Outer side plate of a robot's left track. Points are (x rearward from the front axle, y above ground), mm.

- Wheel bearings 52 × 7 at (0, 172), (112, 52), (328, 52), (544, 52), standing 2 proud inside.
- Spacers with 11 mm spigots: (182, 93), (433, 114), (679, 91).
- Rear wheel carrier: a tongue 24 high slides along y 52, from x 694 back.
- Tension block: M4 at (657, 55), (657, 74). Its bolt head, at (646, 62), needs a spanner.
- Motor saddle: M4 at (120, 120), (120, 164). Brushes behind (177, 142), under a 186 × 58 cover with six M3.
- Folding handle: M5, 102 apart, about (367, 144).
- M3 fixings: belt slide and two guides along the top edge; skid at (673, 42), (682, 42).
- Belt teeth pass 54 from the front axle.
- Robot 46 kg; peak belt pull 520 N; mud and water.
- 150 a year.

The plate's main task is to hold four wheel axes parallel. It is 6 mm 6061-T6, laser-cut to outline, and all bearing seats are then bored in one set-up. Each seat is 5 mm deep and leaves a 1 mm lip with a 48 mm hole, which keeps the bearing from moving outward. A ring 7 mm wide stays round each of the three lower seats.

The nose has a radius of 52 mm, 2 mm inside the belt's teeth. At the rear a 24.3 mm slot is open at its end, so the wheel carrier slides in from behind. A 21 × 40 mm window lets a spanner reach the tension bolt, and an 84 × 28 mm opening gives access to the brushes.

Ten pockets save mass. They are cut 4 mm deep from the inside, so a closed 2 mm skin faces the mud. The 11 mm holes sit on the spacers' spigots and locate the plate; the bolts only clamp it.

The model, in build123d:

```python
"""Left outer plate."""

import math
from build123d import *

FRONT_AXLE, AXLE_HEIGHT = (0, 172), 52
ROAD_X, REAR_X = (112, 328, 544), 760
PLATE_IN, PLATE_T, PLATE_NOSE_R, PLATE_END, PLATE_FOOT, PLATE_BOSS_R = 30, 6, 52, 722, 33, 33
BELT_PITCH = 10
BELT_TOOTH = 2.5
BELT_CORD = 0.93
SPROCKET_TEETH = 36
ROAD_D = 76
SPROCKET_R = SPROCKET_TEETH * BELT_PITCH / (2 * math.pi)
WHEEL_BEARING = (40, 52, 7)
WHEEL_BEARING_IN = 28
SADDLE_X = 120
COVER_AT = (159, 142)
COVER_SCREWS = [(x, y) for x in (-79, 0, 79) for y in (-22, 22)]
SADDLE_SCREWS = [(SADDLE_X, COVER_AT[1] + y) for y in (-22, 22)]
POD_BOLTS = [(182, 93), (433, 114), (679, 91)]
POD_PILOT = 11
ARCH_RISE, ARCH_END = 8, 30
PLATE_POCKETS = [(146, 292, 47, 82), (202, 246, 88, 113), (252, 356, 90, 138), (364, 420, 47, 132), (426, 508, 47, 103), (514, 574, 88, 108), (580, 619, 41, 102),
                 (34, 74, 116, 164), (62, 168, 88, 112), (36, 130, 172, 192)]
POCKET_FLOOR = 2
GUIDE_X, GUIDE_SCREWS = (88, 707), [(-8, -7), (8, -7)]
STRIP_X = 150
STRIP_SCREWS = [(x, -6) for x in (35, 145, 325, 470)]
WINDOW_AT, WINDOW = (636.5, 72), (21, 40)
BLOCK_X = 657
BLOCK_SCREWS = (55, 74)
TONGUE_W = 24
NOTCH_X = 688
SKID_SCREWS = [(673, 42), (682, 42)]
HANDLE_AT, HANDLE_TILT, HANDLE_SPAN = (367, 144), -3, 102
CLEAR = {2: 2.4, 3: 3.4, 4: 4.5, 5: 5.5, 6: 6.6, 8: 9}
PZ = (0, 0, 1)
NZ = (0, 0, -1)
FOOT = (Align.CENTER, Align.CENTER, Align.MIN)
CUT = Mode.SUBTRACT


def polar(r, angle, centre=(0, 0)):
    return centre[0] + r * math.cos(math.radians(angle)), centre[1] + r * math.sin(math.radians(angle))


def level(spots, z, centre=(0, 0)):
    return [(centre[0] + x, centre[1] + y, z) for x, y in spots]


def normals(wheels):
    """The outward direction of each straight run of a band laid clockwise round (x, y, r); a negative r is a hollow."""
    runs = zip(wheels, wheels[1:] + wheels[:1])
    return [math.degrees(math.atan2(b[1] - a[1], b[0] - a[0]) + math.acos((a[2] - b[2]) / math.dist(a[:2], b[:2]))) for a, b in runs]


def wrap(wheels, z=0):
    """The face inside that band."""
    out, edges = normals(wheels), []
    for k, (x, y, r) in enumerate(wheels):
        after = wheels[(k + 1) % len(wheels)]
        sweep = (out[k - 1] - out[k]) % 360 if r > 0 else -((out[k] - out[k - 1]) % 360)
        if r:
            edges.append(Edge.make_three_point_arc(*((*polar(r, out[k] + sweep * f, (x, y)), z) for f in (1, 0.5, 0))))
        edges.append(Edge.make_line((*polar(r, out[k], (x, y)), z), (*polar(after[2], out[k], after), z)))
    return Face(Wire(edges))


def prism(face, z0, z1, mode=Mode.ADD, plane=Plane.XY):
    """Extrudes a face drawn in XY from z0 to z1 of the plane."""
    extrude(plane.offset(z0).location * face, amount=z1 - z0, dir=plane.z_dir, mode=mode)


def rounded(x0, x1, y0, y1, r):
    return wrap([(x0 + r, y1 - r, r), (x1 - r, y1 - r, r), (x1 - r, y0 + r, r), (x0 + r, y0 + r, r)])


def rod(spots, way, d, length, mode=Mode.ADD):
    with Locations([Plane(spot, z_dir=way) for spot in spots]):
        Cylinder(d / 2, length, align=FOOT, mode=mode)


def drill(spots, way, d, depth):
    rod(spots, way, d, depth, CUT)


def funnel(spots, way, mouth, d):
    with Locations([Plane(spot, z_dir=way) for spot in spots]):
        Cone(mouth / 2, d / 2, (mouth - d) / 2, align=FOOT, mode=CUT)


def countersink(spots, way, m, depth):
    drill(spots, way, CLEAR[m], depth)
    funnel(spots, way, 2.24 * m, CLEAR[m])


def seat(spots, way, d, depth):
    """A bore with a lead-in."""
    drill(spots, way, d, depth)
    funnel(spots, way, d + 0.8, d)


ROAD_PITCH_R = ROAD_D / 2 + BELT_TOOTH + BELT_CORD
BELT_WHEELS = [(*FRONT_AXLE, SPROCKET_R), (REAR_X, AXLE_HEIGHT, ROAD_PITCH_R), (ROAD_X[0], AXLE_HEIGHT, ROAD_PITCH_R)]
BELT_SLOPE = normals(BELT_WHEELS)[0] - 90
SEATS = [FRONT_AXLE] + [(x, AXLE_HEIGHT) for x in ROAD_X]


def top_edge(x):
    """The place on a side plate's sloping top edge at x."""
    x0, y0 = polar(PLATE_NOSE_R, BELT_SLOPE + 90, FRONT_AXLE)
    return Pos(x, y0 + (x - x0) * math.tan(math.radians(BELT_SLOPE))) * Rot(0, 0, BELT_SLOPE)


def flat(place, spots):
    return [tuple((place * Pos(*spot)).position)[:2] for spot in spots]


HANDLE_SCREWS = flat(Pos(*HANDLE_AT) * Rot(0, 0, HANDLE_TILT), [(-HANDLE_SPAN / 2, 0), (HANDLE_SPAN / 2, 0)])
facing = 1
outer = True

inside, outside, inward, outward = (0, PLATE_T, NZ, PZ) if facing > 0 else (PLATE_T, 0, PZ, NZ)
tail = flat(top_edge(PLATE_END - 3), [(0, -4)])[0]
with BuildPart() as plate:
    prism(wrap([(*FRONT_AXLE, PLATE_NOSE_R), (*tail, 4), (tail[0], PLATE_FOOT + 4, 4), (ROAD_X[0], AXLE_HEIGHT, AXLE_HEIGHT - PLATE_FOOT)]), 0, PLATE_T)
    for x0, x1 in zip(ROAD_X, ROAD_X[1:]):
        r = (((x1 - x0) / 2 - ARCH_END) ** 2 + ARCH_RISE ** 2) / (2 * ARCH_RISE)
        drill([((x0 + x1) / 2, PLATE_FOOT + ARCH_RISE - r, 0)], PZ, 2 * r, PLATE_T)
    rod(level(SEATS[1:], 0), PZ, 2 * PLATE_BOSS_R, PLATE_T)
    prism(rounded(NOTCH_X, REAR_X, AXLE_HEIGHT - TONGUE_W / 2 - 0.15, AXLE_HEIGHT + TONGUE_W / 2 + 0.15, 2), 0, PLATE_T, CUT)
    with BuildSketch():
        with Locations(WINDOW_AT):
            RectangleRounded(*WINDOW, 4)
        with Locations((COVER_AT[0] + 18, COVER_AT[1])):
            RectangleRounded(84, 28, 10)  # way to the motor's brushes
    extrude(amount=PLATE_T, mode=CUT)
    for pocket in PLATE_POCKETS:
        prism(rounded(*pocket, 9), *sorted((inside, outside - facing * POCKET_FLOOR)), CUT)
    drill(level(SEATS, 0), PZ, WHEEL_BEARING[1] - 4, PLATE_T)
    seat(level(SEATS, inside), outward, WHEEL_BEARING[1], WHEEL_BEARING_IN + WHEEL_BEARING[2] - PLATE_IN)
    drill(level(POD_BOLTS, 0), PZ, POD_PILOT, PLATE_T)
    drill(level(COVER_SCREWS, 0, COVER_AT) + [(*spot, 0) for x in GUIDE_X for spot in flat(top_edge(x), GUIDE_SCREWS)], PZ, 3, PLATE_T)
    drill([(BLOCK_X, y, 0) for y in BLOCK_SCREWS], PZ, CLEAR[4], PLATE_T)
    countersink(level(SADDLE_SCREWS, outside), inward, 4, PLATE_T)
    countersink(level(flat(top_edge(STRIP_X), STRIP_SCREWS), outside), inward, 3, PLATE_T)
    if outer:
        countersink(level(HANDLE_SCREWS, inside), outward, 5, PLATE_T)
        drill(level(SKID_SCREWS, 0), PZ, 3, PLATE_T)

result = plate.part
```
